Top plate of a wafer stage's carriage, 40 a year. Datum: its middle, and the tops of the two side plates it sits on (z 0).

- Side plates: x ±125, y 98 to 134 and -98 to -134. The table holds them 196 mm apart, which leaves 10 µm of air on each flank of the bridge between them. The bridge's top is at z -3.
- Chuck: flat, 300 mm round, on eight M6 screws at (±50, ±50) and (±100, ±100), 10 mm of thread.
- Hung below, tops at z -2: coil hanger (x -90 to 80, y 16 to 38), encoder saddle (x ±20, y 47 to 80), striker (x ±56.5, y -62 to -44).
- Two 5.4 mm leads: leave rearward over the rear plate at x 82 and 108, in clips.
- Cable bracket: rear face, M4 at x -100, -45 and 45, z 5.

Chuck and wafer weigh 25 kg, and their height may change 3 µm over the travel. A runaway puts 5.1 kN on the striker, 20.5 mm below its top: 83 J, stopped by a shock absorber of 19 mm stroke and 85% efficiency.

One lapped land does two jobs. It stands 2 mm below the table, and its edges, 196 mm apart, set both guide films. The hanger, saddle and striker hang from its flat face, which clears the bridge by 1 mm.

The table is 250 × 268 mm, as large as the side plates' outline, and 23 mm thick. With 245 N in the middle of the 196 mm span it sags about 2.2 µm (I = 250 × 23³ / 12). The load stays on the table, so this sag doesn't change with travel.

It is milled from 6061-T6 plate, stabilised before finishing, hard anodised and lapped on top and on the land.

The M6 and M5 screw heads are sunk below the top, so the chuck lies flat. Chuck threads are 12 mm deep. Two 4 mm dowels beside the striker's screws take its blow: 5.1 kN puts 203 MPa of shear on them, where even a soft steel pin bears about 240 MPa, and presses the aluminium with 106 MPa, where it yields at 276 MPa. A recess, 10 mm deep above the side plates' tops, gives the leads room; the chuck thread at (100, 100) opens into it, between the two leads.

The model, in build123d:

```python
"""Table. Seats on the two side plates alone. Coil hanger, saddle and striker hang from its land, and touch nothing else of the carriage."""

from build123d import *

UP = (0, 0, 1)
DOWN = (0, 0, -1)
FRONT = (0, -1, 0)
BOTH = (-1, 1)
STANDING = (Align.CENTER, Align.CENTER, Align.MIN)
HANGING = (Align.CENTER, Align.CENTER, Align.MAX)
PITCH = {3: 0.5, 4: 0.7, 5: 0.8, 6: 1, 8: 1.25, 10: 1.5, 12: 1.75}
CLEARANCE = {3: 3.4, 4: 4.5, 5: 5.5, 6: 6.6, 10: 11}
COUNTERBORE = {3: 6, 4: 7.5, 5: 9.5, 6: 11, 10: 18}
DOWEL_L = 12
DOWEL_SLIP_D = 4.03
ABSORBER_Y = -53
STRIKER_SCREW_X = 35
STRIKER_DOWEL_X = 15
BRIDGE_W = 196
TABLE_W = 250
TABLE_D = 268
TABLE_H = 128
TABLE_T = 23
CARRIAGE_BEVEL = 0.4
CARRIAGE_CORNER = 1
TABLE_LOW_H = TABLE_H - TABLE_T
SIDE_SCREWS, SIDE_SCREW_Y, TABLE_SCREW_SUNK = (-117, 0, 117), 127, 6.5
CHUCK_HOLES = [(i * half, j * half) for half in (50, 100) for i in BOTH for j in BOTH]  # M6 for the chuck, on squares of 100 and 200
LAND_L, LAND_T = 240, 2  # the side plates bear on its lapped edges, which set both guide films
PLATE_DOWEL_D, PLATE_DOWEL_L, PLATE_DOWEL_X, PLATE_DOWEL_Y = 8, 20, 60, 126  # two in each joint hold the plate against that edge
HANGER_SCREWS, HANGER_SCREW_Y, HANGER_SCREW_SUNK = (-75, -25, 25, 75), 23, 8
SADDLE_SCREW_X, SADDLE_THREAD_Y = 12.5, 54
TABLE_RECESS = [(56, 58), (111.5, 58), (111.5, 142), (74, 142), (74, 119), (56, 119)]  # over the leads
TABLE_RECESS_R, TABLE_RECESS_HIGH = 5.5, 10
LEAD_CLIPS_X, LEAD_CLIP_Y = (72, 97), 109  # the screws of the P-clips that hold the read head's lead and the motor's to either side of a chuck hole
SHELF_SCREWS = (-100, -45, 45)
SHELF_SCREW_H = 110
SHELF_THREAD = 8.5


def facing(point, way):
    """A place whose z axis points along way."""
    return Location(Plane(point, z_dir=way))


def step_drill(*steps):
    """The room of a stepped hole along +z, from (diameter, depth) of each step, the widest first."""
    corners, z = [(0, 0, 0)], 0
    for d, depth in steps:
        corners += [(d / 2, 0, z), (d / 2, 0, depth)]
        z = depth
    return Solid.revolve(Face(Wire.make_polygon([*corners, (0, 0, z)])), 360, Axis.Z)


def stepped(mouths, way, *steps):
    with Locations(*[facing(mouth, way) for mouth in mouths]):
        add(step_drill(*steps), mode=Mode.SUBTRACT)


def drilled(mouths, way, d, depth):
    stepped(mouths, way, (d, depth))


def tapped(mouths, way, size, depth):
    """The core hole goes three pitches past the thread."""
    stepped(mouths, way, (size, depth), (size - PITCH[size], depth + 3 * PITCH[size]))


def counterbored(mouths, way, size, sunk, through):
    stepped(mouths, way, (COUNTERBORE[size], sunk), (CLEARANCE[size], through))


SADDLE_HOLES = [(i * SADDLE_SCREW_X, SADDLE_THREAD_Y) for i in BOTH]
HANGER_HOLES = [*[(x, HANGER_SCREW_Y) for x in HANGER_SCREWS], *SADDLE_HOLES]
PLATE_DOWELS = [(i * PLATE_DOWEL_X, j * PLATE_DOWEL_Y) for j in BOTH for i in BOTH]

with BuildPart() as table:
    Box(TABLE_W, TABLE_D, TABLE_T, align=STANDING)
    chamfer(table.edges().filter_by(Axis.Z), CARRIAGE_CORNER)
    chamfer(table.edges().filter_by(Plane.XY), CARRIAGE_BEVEL)
    Box(LAND_L, BRIDGE_W, LAND_T, align=HANGING)
    chamfer(table.edges().group_by(Axis.Z)[0], CARRIAGE_BEVEL)
    with BuildSketch(Plane.XY.offset(-LAND_T)) as recess:
        Polygon(*TABLE_RECESS, align=None)
        fillet(recess.vertices(), TABLE_RECESS_R)
    extrude(amount=LAND_T + TABLE_RECESS_HIGH, mode=Mode.SUBTRACT)
    tapped([(x, LEAD_CLIP_Y, TABLE_RECESS_HIGH) for x in LEAD_CLIPS_X], UP, 4, 6.5)
    drilled([(x, y, 0) for x, y in PLATE_DOWELS], UP, PLATE_DOWEL_D, PLATE_DOWEL_L / 2 + 1)
    counterbored([(x, j * SIDE_SCREW_Y, TABLE_T) for x in SIDE_SCREWS for j in BOTH], DOWN, 6, TABLE_SCREW_SUNK, TABLE_T)
    counterbored([(x, y, TABLE_T) for x, y in HANGER_HOLES], DOWN, 5, HANGER_SCREW_SUNK, TABLE_T + LAND_T)
    tapped([(x, y, TABLE_T) for x, y in CHUCK_HOLES], DOWN, 6, 12)
    tapped([(x, TABLE_D / 2, SHELF_SCREW_H - TABLE_LOW_H) for x in SHELF_SCREWS], FRONT, 4, SHELF_THREAD)
    tapped([(i * STRIKER_SCREW_X, ABSORBER_Y, -LAND_T) for i in BOTH], UP, 6, 12)
    drilled([(i * STRIKER_DOWEL_X, ABSORBER_Y, -LAND_T) for i in BOTH], UP, DOWEL_SLIP_D, DOWEL_L / 2 + 1)

result = table.part
```
